This is the lower flange of a welded runway beam, on which one side of a sheet-handling carriage runs. Datum x = 0 is the end that butts against the next beam, on the beam's centre line. The web is 6 mm thick and 216 mm high, stands on the centre line and runs the full 4,050 mm. The columns' axes are at x = 25 and 3,925. Their head plates are 200 mm wide and lie under the flange from x = 0 to 580 and from 3,370 to 4,060. They have 17.5 mm holes at x = 225, 495, 3,455 and 3,725, each 30 mm to both sides of the centre line. Half the carriage, 17.2 kN, can stand at mid-span. Indoor use; 80 a year.

At mid-span the moment is at most 17.2 kN × 3.9 m / 4 = 16.8 kN·m. I take a 200 × 12 mm flat of S235, as wide as the head plates it sits on. With an equal flange on top, the two centres are 228 mm apart, so this one is pulled with 74 kN, or 31 MPa. The section is chosen for stiffness: the beam sags about 1.5 mm.

A flat of this width is stock, so the part is sawn to 4,050 mm and drilled, with no cutting of long edges. Eight 17.5 mm holes match the head plates for M16 bolts. At 30 mm from the centre line, the corner of an M16 nut still stands 13 mm from the web, which leaves room for the fillet weld. The flange is painted after welding.

The model, in OpenSCAD:

```openscad
// Short bottom flange.

$fn = 96;

CLEAR_16 = 17.5;  // clearance hole for M16
SIDES = [-1, 1];
COLUMN_X = [0, 3050, 5900, 9800];
CAP_BOLT_X = [200, 470];
CAP_BOLT_Y = 30;
BEAM_W = 200;
FLANGE_T = 12;
BEAM_ENDS = [-125, 5875, 9925];  // two lengths that meet on the third column
GUSSET_SIDES = [[1], SIDES, SIDES, [-1]];
CAP_BOLT_SPOTS = [
    for (i = [0 : len(COLUMN_X) - 1], side = GUSSET_SIDES[i], x = CAP_BOLT_X, y = SIDES)
        [COLUMN_X[i] + side * x, y * CAP_BOLT_Y]
];
eps = 0.1;

// One flat of a beam; it starts at x = 0 and takes those holes of the runway that fall on it.
module beam_flat(length_no, w, h, d, spots) {
    start = BEAM_ENDS[length_no];
    end = BEAM_ENDS[length_no + 1];
    difference() {
        translate([0, -w / 2, 0])
            cube([end - start, w, h]);
        for (spot = spots)
            if (start < spot[0] && spot[0] < end)
                translate([spot[0] - start, spot[1], -eps])
                    cylinder(d = d, h = h + 2 * eps);
    }
}

beam_flat(1, BEAM_W, FLANGE_T, CLEAR_16, CAP_BOLT_SPOTS);
```
